At each end of a greenhouse robot, one bracket holds a tape sensor and a radar below the chassis. Take as datum the middle of the underside of the 40 mm wide end tube, which carries it. The tape sensor (220 g) hangs under a level seat 143.5 mm below, on two M5 screws 40 mm apart across the robot and 34 mm inboard. The radar (160 g) stands against an upright face on the tube's centre line, facing outward, with its centre 63.5 mm below and two M5 screws 40 mm apart. Its 12 mm plug points inboard, 40 mm to one side of centre. Spray mist and wheel vibration reach both. The yearly need is 80.

One upright and one level seat make a plain angle with a single bend. It is laser-cut from 5 mm S235 and folded, with a 55 mm foot for the tape sensor and the 143.5 mm leg for the radar.

The thickness lets the plate itself be tapped: M5 has six turns in 5 mm, so no loose nuts are needed where a hand hardly reaches. It also keeps the long leg stiff under less than 400 g.

The width is 60 mm. The radar's plug begins 34 mm from the centre, so it passes the edge with 4 mm to spare. The foot's holes lie 24 mm from the inside of the bend, clear of any distortion. The leg's top edge is left straight for the weld.

The model, in build123d:

```python
"""Sensor bracket. The origin lies on the tape sensor's seat, 143.5 mm straight below the middle of the tube's underside; y points outward, z up."""

from build123d import *

SHEET, BEND_R = 1.5, 1.5
DECK = 280
CHASSIS_PLATE_Z = 175
TUBE = 40
FRAME_TOP = DECK - SHEET
FRAME_UNDER = FRAME_TOP - TUBE
END_Y = 856
SENSOR_Z = 95
SENSOR_SCREWS = 40
RADAR_Z = CHASSIS_PLATE_Z
BRACKET_W, BRACKET_T, BRACKET_FOOT = 60, 5, 55
SENSOR_Y = END_Y - 34
ADD, CUT = Mode.ADD, Mode.SUBTRACT
WAYS = {"X": (1, 0, 0), "Y": (0, 1, 0), "Z": (0, 0, 1)}
CENTRE = [(0, 0)]


def about(size, middle=0):
    return middle - size / 2, middle + size / 2


def across(axis, level):
    """The sketch plane square to an axis: it reads y, z for X; x, z for Y; x, y for Z."""
    return {"X": Plane.YZ.offset(level), "Y": Plane.XZ.offset(-level), "Z": Plane.XY.offset(level)}[axis]


def pull(sketch, axis, span, mode=ADD):
    extrude(across(axis, span[0]) * sketch, span[1] - span[0], WAYS[axis], mode=mode)


def circle(d, at=CENTRE):
    with BuildSketch() as shape:
        with Locations(*at):
            Circle(d / 2)
    return shape.sketch


def outline(points):
    """A polygon; a third number rounds that corner."""
    if sum(a[0] * b[1] - b[0] * a[1] for a, b in zip(points, points[1:] + points[:1])) < 0:
        points = points[::-1]
    with BuildSketch() as shape:
        Polygon(*[p[:2] for p in points], align=None)
        for x, y, r in (p for p in points if len(p) > 2):
            fillet(shape.vertices().sort_by_distance((x, y, 0))[0], r)
    return shape.sketch


def folded(points, t=SHEET, r=BEND_R):
    """The section of a folded sheet: points run along one face, and the metal lies to their left."""
    points = [Vector(p) for p in points]
    runs = [(b - a).normalized() for a, b in zip(points, points[1:])]
    near, far = [], []
    for p, a, b in zip(points, runs[:1] + runs, runs + runs[-1:]):
        q, turn = p + Vector(-a.Y - b.Y, a.X + b.X) * (t / (1 + a.dot(b))), a.cross(b).Z
        radii = [(), ()] if abs(turn) < 1e-9 else [(r + t,), (r,)] if turn > 0 else [(r,), (r + t,)]
        near.append((p.X, p.Y, *radii[0]))
        far.append((q.X, q.Y, *radii[1]))
    return outline(near + far[::-1])


def holes(axis, d, span, at=CENTRE):
    pull(circle(d, at), axis, span, CUT)


def sensor_angle(level):
    """An angle that hangs from the frame, drawn with the sensor's seat at z = 0; level is that seat's height over the aisle floor."""
    pull(folded([(-BRACKET_FOOT, 0), (0, 0), (0, FRAME_UNDER - level)], BRACKET_T, BRACKET_T), "X", about(BRACKET_W))
    holes("Z", 5, (0, BRACKET_T), [(x, SENSOR_Y - END_Y) for x in about(SENSOR_SCREWS)])


with BuildPart() as part:
    sensor_angle(SENSOR_Z)
    holes("Y", 5, (-BRACKET_T, 0), [(x, RADAR_Z - SENSOR_Z) for x in about(SENSOR_SCREWS)])

result = part.part
```
